This gear drives the innermost of three nested shafts in a robot's forearm.

Measured along the shaft from the face of its 20 × 42 mm ball bearing:
- The shaft is 20 mm across up to 6 mm, relieved to 11.4 mm up to 19 mm, then splined (module 1, 14 teeth) to its end at 32 mm.
- A 25 × 37 × 7 mm bearing, from 27 to 34 mm, must be carried by the gear.
- The driving pinion has 36 teeth of module 2, at 89 mm centre distance, from 3 to 23 mm.
- Another gear, turning at a different speed, has its face at 0 mm, between diameters of 42 and 56 mm.
- Torque 21 N m continuous, 63 N m peak, at 1,800 rpm, in grease.
- 500 a year; the shop can't grind teeth.

At 89 mm centre distance, a module 2 pinion of 36 teeth needs a wheel of 53. The peak torque gives 2 × 63 / 0.106 = 1,190 N at the teeth, which run at 10 m/s.

Hardening would warp teeth that can't be ground afterwards. The wheel is therefore turned from tempered 42CrMo4, its seats are ground, and the teeth are hobbed last. They are 18 mm wide and lie inside the pinion's 20 mm.

A broached spline takes the torque, and a 20 mm bore centres the wheel on the shaft's plain seat. On that side a narrow hub stands 4 mm proud of the teeth: it meets only the bearing's inner ring and keeps the disc off the neighbouring gear. On the other side a 25 mm journal, with a shoulder behind it, carries the small bearing.

The part in FreeCAD (millimetres):

```python
"""J6 wheel. The ball bearing's face lies at z = 160, and the brief's distances run from there toward -z."""

import math
import FreeCAD as App
import Part
from FreeCAD import Vector

LEAD_IN = 0.5
TIGHT = 0.012
PRESSURE_ANGLE, SPLINE_PLAY = 20, 0.02
PLAY = 0.04  # taken off a tooth's thickness
MODULE, COUNT, START, END = 2, 53, 138, 156
TIP_CIRCLE = MODULE * (COUNT + 2)
SPLINE = (1, 14)  # module and teeth

# steps along z: (diameter, where it ends)
BACK = 126
OUTSIDE = [(25 + TIGHT, 133), (28.5, 138), (TIP_CIRCLE, 156), (26.5, 160)]
INSIDE = [(12, 152), (20, 160)]

Z_AXIS = Vector(0, 0, 1)


def outline(corners):
    """A polygon."""
    return Part.Face(Part.makePolygon(corners + corners[:1]))


def steps(start, rows, sign):
    """Corners (radius, z) of a stepped outside (sign 1) or bore (-1), with a lead-in on each edge that looks toward an end."""
    corners, sizes = [], [sign * d for d, z in rows]
    for k, (d, end) in enumerate(rows):
        for z, way, others in ((start, 1, sizes[:k]), (end, -1, sizes[k + 1:])):
            rise = (sizes[k] - max(others)) / 2 if others else math.inf
            if rise > LEAD_IN + 0.2:
                corners += [(d / 2 - sign * LEAD_IN, z), (d / 2, z + way * LEAD_IN)][::way]
            else:
                corners.append((d / 2, z))
        start = end
    return corners


def turn():
    profile = steps(BACK, OUTSIDE, 1) + steps(BACK, INSIDE, -1)[::-1]
    blank = outline([Vector(r, 0, z) for r, z in profile]).revolve(Vector(0, 0, 0), Z_AXIS, 360)
    # The seam of the turned faces lies in a tooth gap
    return blank.rotated(Vector(0, 0, 0), Z_AXIS, 180 / COUNT)


def tooth_angle(module, count, radius, play):
    """Half the angle that an involute tooth takes up at a radius."""
    pressure = math.radians(PRESSURE_ANGLE)
    here = math.acos(min(module * count / 2 * math.cos(pressure) / radius, 1))
    return (math.pi / 2 - play / module) / count + math.tan(pressure) - pressure - math.tan(here) + here


def flank_point(module, count, radius, play):
    """A point on one side of the tooth gap that lies on +x."""
    angle = math.pi / count - tooth_angle(module, count, radius, play)
    return Vector(radius * math.cos(angle), radius * math.sin(angle), START)


def opposite(point):
    return Vector(point.x, -point.y, point.z)


def tooth_gap(module, count, play):
    pitch = module * count / 2
    bottom, tip = pitch - 1.25 * module, pitch + 1.1 * module
    flank = [flank_point(module, count, r, play) for r in (bottom, bottom + 0.45 * (tip - bottom), tip)]
    other = [opposite(p) for p in flank[::-1]]
    beyond = flank[-1] + Vector(module, 0, 0)
    return Part.Face(Part.Wire([
        Part.Arc(*flank).toShape(),
        Part.makePolygon([flank[-1], beyond, opposite(beyond), other[0]]).Edges[0],
        Part.LineSegment(beyond, opposite(beyond)).toShape(),
        Part.LineSegment(opposite(beyond), other[0]).toShape(),
        Part.Arc(*other).toShape(),
        Part.LineSegment(other[-1], flank[0]).toShape(),
    ]))


def hob(blank):
    """Cuts the gaps of the gear; a tooth stands on +x."""
    gap = tooth_gap(MODULE, COUNT, PLAY).extrude(Vector(0, 0, END - START))
    return blank.cut([gap.rotated(Vector(0, 0, 0), Z_AXIS, (180 + 360 * k) / COUNT) for k in range(COUNT)])


def spline_bore(module, count):
    """Corners of the broached bore that takes a spline."""
    pitch = module * count / 2
    flank = [(r, tooth_angle(module, count, r, -SPLINE_PLAY)) for r in (pitch + high * module for high in (-1.1, -0.35, 0.05, 0.55, 1.1))]
    groove = [(r, -a) for r, a in flank] + flank[::-1]
    return [Vector(r * math.cos(a + math.tau * k / count), r * math.sin(a + math.tau * k / count), 0) for k in range(count) for r, a in groove]


def make_j6_wheel():
    hub = hob(turn())
    return hub.cut(outline(spline_bore(*SPLINE)).extrude(Vector(0, 0, OUTSIDE[-1][1])))


result = make_j6_wheel()
Part.show(result)
```
